A leg tube turns 20 degrees each way about a steel post, and this part keeps their end faces from grinding together. It carries the leg's thrust, 1.6 kN in a laden step. We build 40 a year.

Take the underside of the post's collar as datum. The collar is 34 mm across, and below it the post is 27.6 mm, meeting the collar in a square corner. A 6 mm stop pin sticks out of the post to a radius of 17 mm, with its centre 5.5 mm below the datum. The pin goes in after your part. The tube's end face below is 34 mm outside and 29 inside, with a notch for the pin that takes away about a sixth of it. Its height can follow your part. Grease is present, but outdoor dust may reach the outer edge.

This is a slow, heavily loaded rub between steel and aluminium, so I use a phosphor bronze washer. The notched tube face leaves about 206 mm² in contact: 1,600 / 206 = 7.8 MPa, which is easy for greased bronze.

The stop pin's upper side is 2.5 mm below the collar. A 2 mm ring fits above it with 0.5 mm to spare. The outside is 34 mm, flush with collar and tube. The bore is 27.8 mm, 0.2 over the post, so the ring is centred but free to turn.

One edge of the bore has a 0.5 mm chamfer. It goes toward the collar, where it keeps the ring clear of the corner and lets it sit flat. The ring is turned, bored and parted from hollow bar.

The part in CadQuery (millimetres):

```python
"""Yaw ring. Takes the leg's thrust between the post's collar and the thigh tube.
z = 0 is its face on the tube; the collar's underside, the brief's datum, is at z = 2."""

import cadquery as cq

LEAD = 0.5                                    # lead-in chamfer
COLLAR_D = 34
YAW_RING_T = 2
PILOT_D = 27.6

YAW_RING_BORE = PILOT_D + 0.2

i = YAW_RING_BORE / 2
result = (
    cq.Workplane("XZ")
    .polyline([(i, 0), (COLLAR_D / 2, 0), (COLLAR_D / 2, YAW_RING_T), (i + LEAD, YAW_RING_T), (i, YAW_RING_T - LEAD)])
    .close()
    .revolve(360, (0, 0), (0, 1))
)
```
